At the end of each stroke, a table driven by compressed air runs onto a plastic buffer 16.5 mm across and then onto a steel sleeve, 26 mm outside and 18.5 mm inside, both centred at y −36, z 81 (y rearward, z up from the base). The part that takes these blows, 1.6 kN on average and then a steady 1,005 N, sits on the end of an aluminium apron with M4 threads at (−39, 91) and (−40, 66), and its struck face lies flush with the table's end, 5 mm farther out. It also holds a plastic band shoe behind it by an M3 screw at (−34.3, 55.4); the table's own metal begins at y −23, its top is at z 99.5, and a cover band passes below, 34 mm from the bore's axis at (−4, 30) along a line leaning 50° forward. Yearly need: 1,500.

Steel strikes steel here, and bare aluminium would be dented, so the plate is C45, laser cut from 5 mm sheet and zinc plated. That thickness brings its face flush with the table's end.

Both M4 screws lie partly under the sleeve's rim: the upper one is only 10.4 mm from its centre. All three holes are therefore countersunk, and the heads lie below the struck face. The screws only hold the plate on, because every blow presses it against the apron.

The outline covers nearly the whole rim, from y −48 to −23.4, and leaves 0.4 mm to the table's metal behind and below its top. The lower edge slopes with the slot and stays 0.6 mm above the cover band. The M3 hole lets the shoe be screwed on before the plate goes onto the apron.

The model, in build123d:

```python
"""Left stop plate."""

import math
from build123d import *

BORE_Y, BORE_Z = -4, 30
SLOT_LEAN = 50  # the slot leans forward, beside the guide; about the bore's axis, v runs out through the slot and u up across it
CLEARANCE = {3: 3.4, 4: 4.5, 5: 5.5, 6: 6.6}
COUNTERSINK = {3: 7.1, 4: 9.4}
FACE_V = 32.5  # the sloping face in which the slot opens
COVER_BAND_T = 1.5
COVER_BAND_TOP = FACE_V + COVER_BAND_T
PLATE_T = 5
CARRIAGE_FRONT = -48
CARRIAGE_BOTTOM = 42
CARRIAGE_TOP = 99.5
SLOPE_Y, SLOPE_Z = -25, 97  # the top falls away toward the front
PLATE_BACK, PLATE_GAP, PLATE_V = -23, 0.4, COVER_BAND_TOP + 0.6
PLATE_SCREWS = [(-39, 91), (-40, 66)]
SHOE_SCREW_V = 39.5
LEAN_SIN, LEAN_COS = math.sin(math.radians(SLOT_LEAN)), math.cos(math.radians(SLOT_LEAN))


def from_slot(u, v):
    """The (y, z) of a point that is given across and along the slot."""
    return BORE_Y + u * LEAN_COS - v * LEAN_SIN, BORE_Z + u * LEAN_SIN + v * LEAN_COS


def on_slope(v, y=None, z=None):
    """Where the plane square to the slot at v meets that y, or that z."""
    return from_slot((y - BORE_Y + v * LEAN_SIN) / LEAN_COS if z is None else (z - BORE_Z - v * LEAN_COS) / LEAN_SIN, v)


def face_at(point, outward):
    """A place on a face, with z pointing out of the metal."""
    return Plane(origin=point, z_dir=outward).location


def outline(corners):
    """A face through corners (u, v) or (u, v, radius)."""
    with BuildSketch() as shape:
        Polygon(*[c[:2] for c in corners], align=None)
        for u, v, radius in [c for c in corners if len(c) == 3]:
            fillet(shape.vertices().sort_by_distance((u, v, 0))[0], radius)
    return shape.sketch


def stop_plate_section():
    """Follows the apron's nose, and clears the cover band."""
    back = PLATE_BACK - PLATE_GAP
    return outline([
        (CARRIAGE_FRONT, CARRIAGE_BOTTOM, 1), (*on_slope(PLATE_V, z=CARRIAGE_BOTTOM), 1), (*on_slope(PLATE_V, y=back), 1), (back, CARRIAGE_TOP - PLATE_GAP, 1),
        (SLOPE_Y, CARRIAGE_TOP - PLATE_GAP), (CARRIAGE_FRONT, SLOPE_Z - PLATE_GAP, 1),
    ])


PLATE_HOLES = [*[(4, at) for at in PLATE_SCREWS], (3, from_slot(0, SHOE_SCREW_V))]
side = -1

with BuildPart() as plate:
    extrude(Plane.YZ * stop_plate_section(), PLATE_T, dir=(side, 0, 0))
    for size, at in PLATE_HOLES:
        with Locations(face_at((side * PLATE_T, *at), (side, 0, 0))):
            CounterSinkHole(CLEARANCE[size] / 2, COUNTERSINK[size] / 2, counter_sink_angle=90)

result = plate.part
```
